- Part: one length of the beaded trim on a wall rack's front. Four lengths butt end to end and must read as one unbroken row.
- Datum: the middle of its back, on the strip that carries it.
- Strip: flat spruce, 48 mm high and 670 mm long in all, so 167.5 mm for each length.
- Sunk nail heads, 2 mm across, lie in the strip along the row's centreline and must be covered.
- It may stand out up to 30 mm.
- Load: only the brush of hands and coats.
- Dry, heated rooms.
- 20,000 lengths a year.

Beads are round, so they are turned. Two spruce laths are taped back to back, turned as one string and split. Each run gives two lengths with flat backs for glue, which halves the turning for 20,000 a year. The seam lies on the lathe's axis, where a pointed centre would wedge it open, so the tail runs in a cup centre.

Eight beads fill the 167.5 mm at a pitch of 20.9 mm. Each end is cut at the middle of a neck, so the pitch carries on across the joint.

The bead radius is 11.5 mm, more than half the pitch. The beads therefore run into each other and leave necks 13 mm across. Beads that only touched would have no neck to hold the string together. A 2 mm radius in each neck lets the tool through, and the necks still cover the nail heads. Ochre paint finishes the visible side.

CAD program (CadQuery, mm):

```python
"""Bead moulding. Half a string of beads, from neck to neck; it lies on its flat back, z = 0."""

import math

import cadquery as cq

WIDTH = 670
BEADS, BEAD_R, NECK_R = 32, 11.5, 2
MOULDINGS = 4  # lengths short enough to turn, butted at the necks
BEAD_PITCH = WIDTH / BEADS
MOULDING_L, MOULDING_BEADS = WIDTH / MOULDINGS, BEADS // MOULDINGS

# the neck's arc is tangent to the beads on both sides of it
neck_y = math.sqrt((BEAD_R + NECK_R) ** 2 - (BEAD_PITCH / 2) ** 2)
tangent_x = BEAD_PITCH / 2 * BEAD_R / (BEAD_R + NECK_R)
tangent_y = neck_y * BEAD_R / (BEAD_R + NECK_R)

bead_xs = [(i + 0.5) * BEAD_PITCH - MOULDING_L / 2 for i in range(MOULDING_BEADS)]

beads = (
    cq.Workplane("XY")
    .moveTo(-MOULDING_L / 2, 0)
    .lineTo(-MOULDING_L / 2, neck_y - NECK_R)
)
for x in bead_xs:
    beads = beads.radiusArc((x - tangent_x, tangent_y), -NECK_R)
    beads = beads.radiusArc((x + tangent_x, tangent_y), BEAD_R)
beads = (
    beads.radiusArc((MOULDING_L / 2, neck_y - NECK_R), -NECK_R)
    .lineTo(MOULDING_L / 2, 0)
    .close()
)

result = beads.revolve(180, (0, 0, 0), (1, 0, 0))
```
